The core of a servo motor's rotor is a 90 mm stack of these sheets, pressed on a 30.04 mm shaft seat and driven by a 6 mm wide key whose top stands 17.5 mm from the axis. Eight glued magnets per ring, with an inner radius of 27 mm, surround it; the key lies midway between two of them, and the three rings are turned by 5° against each other. The core carries the magnets' steady field and 32 N m at up to 6,000 rpm, and should add little inertia, because the axis starts and stops often. Make it for 12,000 rotors a year.

The field turns with the rotor, so the iron sees little change of flux. Plain DC01 in 1 mm sheets is enough; ninety make the stack, about 1.08 million a year, which calls for a stamping die. Bore and rim are cut together, so that the magnets run true to the shaft.

The bore is 30.00 mm, 0.04 mm under the seat. The rim is 53.9 mm, which leaves 0.05 mm for glue under the magnets.

The notch is 6.1 mm wide and ends 0.3 mm above the key, so only its flanks work. At about 16 mm radius, 32 N m comes to an average of some 22 N a sheet.

Eight 6 mm holes on a 42 mm circle save about 160 g over the stack. They lie under the middles of the poles, or 5° beside them in the turned rings, where the flux parts to both sides and little of it runs round the core. About 3 mm of steel stays inside and outside each hole.

The model, in build123d:

```python
"""Rotor lamination."""

from functools import cache
from math import cos, radians, sin
from build123d import *

TIP_R = 0.3
ROTOR_CORE_D = 54
CORE_SEAT = 30
ROTOR_SHEET = 1
KEY_NOTCH = (6.1, 2.8)
POLES = 8
GLUE = 0.05
LIGHTENING_D, LIGHTENING_CIRCLE = 6, 42
POLE_ANGLES = [(k + 0.5) * 360 / POLES for k in range(POLES)]  # a hole lies under each pole, the key between two


def outline(points, plane=Plane.XY):
    """A face through (u, v) corners; a third number rounds that corner."""
    area = sum(a[0] * b[1] - a[1] * b[0] for a, b in zip(points, [*points[1:], points[0]]))
    with BuildSketch(plane) as sketch:
        Polygon(*[p[:2] for p in points[::1 if area > 0 else -1]], align=None)
        for u, v, radius in (p for p in points if len(p) > 2):
            fillet(sketch.vertices().sort_by_distance((u, v, 0))[0], radius)
    return sketch.sketch


def mirrored(half):
    return [*half, *[(-p[0], *p[1:]) for p in reversed(half)]]


def polar(r, angle):
    return r * cos(radians(angle)), r * sin(radians(angle))


CORE_NOTCH = mirrored([(KEY_NOTCH[0] / 2, CORE_SEAT / 2 - 3), (KEY_NOTCH[0] / 2, CORE_SEAT / 2 + KEY_NOTCH[1], TIP_R)])


@cache
def make_rotor_lamination():
    notch = outline(CORE_NOTCH)
    with BuildPart() as sheet:
        with BuildSketch():
            Circle(ROTOR_CORE_D / 2 - GLUE)
            Circle(CORE_SEAT / 2, mode=Mode.SUBTRACT)
            add(notch, mode=Mode.SUBTRACT)
            with Locations(*[polar(LIGHTENING_CIRCLE / 2, a) for a in POLE_ANGLES]):
                Circle(LIGHTENING_D / 2, mode=Mode.SUBTRACT)
        extrude(amount=ROTOR_SHEET)
    return sheet.part


result = make_rotor_lamination()
```
